An air cylinder and a small passage beside it share one pressure circuit. This part seals both under a flat metal cap and leaves the way between them open.

- Bore: 12.0 mm, with its mouth opened to 12.7 mm.
- Passage: 2.0 mm, its axis 9.0 mm from the bore's axis, with its mouth opened to 2.4 mm.
- Recess: 1.6 mm deep, with a radius of 8.1 mm round the bore and 3.1 mm round the passage, joined by tangents. The cap closes it metal to metal.
- Pressure: 0 to 10 bar, reversing with each stroke.
- Air with oil mist, −20 to +70 °C.
- It must not be possible to fit it wrongly.
- 2,000 a year.

A single drop-shaped band round both openings seals them together, and its window is the air's way from bore to passage. FKM stands the oil and the heat; sealing at −20 °C has to be tested.

The band is cut from 2.0 mm sheet. Sheet of this kind varies by 0.25 mm, so in a 1.6 mm recess the squeeze is 0.15 to 0.65 mm. It never reaches zero.

The outline stays 0.3 mm inside the recess, which gives the squeezed rubber somewhere to go. The band is 1.5 mm wide. Its inner edge then runs 6.3 mm from the bore's axis, about level with the mouth, and 1.3 mm from the passage's axis, clear of its 1.2 mm mouth.

The section is plain and the outline symmetrical, so it fits either face up.

The model, in CadQuery:

```python
"""Cap gasket."""

from math import acos, cos, sin
import cadquery as cq

PASSAGE_AT = 9.0  # from the axis of the cylinder that feeds it
GASKET_R, GASKET_TIP_R = 8.1, 3.1  # its seat
GASKET_T = 2.0
GASKET_W, GASKET_PLAY = 1.5, 0.3  # its band, and room for the squeezed rubber


def drop(inset):
    """The outline of a gasket seat, drawn in by inset: round the bore at the origin and the passage on +X."""
    big, tip = GASKET_R - inset, GASKET_TIP_R - inset
    angle = acos((big - tip) / PASSAGE_AT)
    big_x, big_y = big * cos(angle), big * sin(angle)
    tip_x, tip_y = PASSAGE_AT + tip * cos(angle), tip * sin(angle)
    return (
        cq.Workplane("XY")
        .moveTo(big_x, big_y)
        .threePointArc((-big, 0), (big_x, -big_y))
        .lineTo(tip_x, -tip_y)
        .threePointArc((PASSAGE_AT + tip, 0), (tip_x, tip_y))
        .close()
    )


gasket = (
    drop(GASKET_PLAY)
    .extrude(GASKET_T)
    .cut(drop(GASKET_PLAY + GASKET_W).extrude(GASKET_T))
)

result = gasket
```
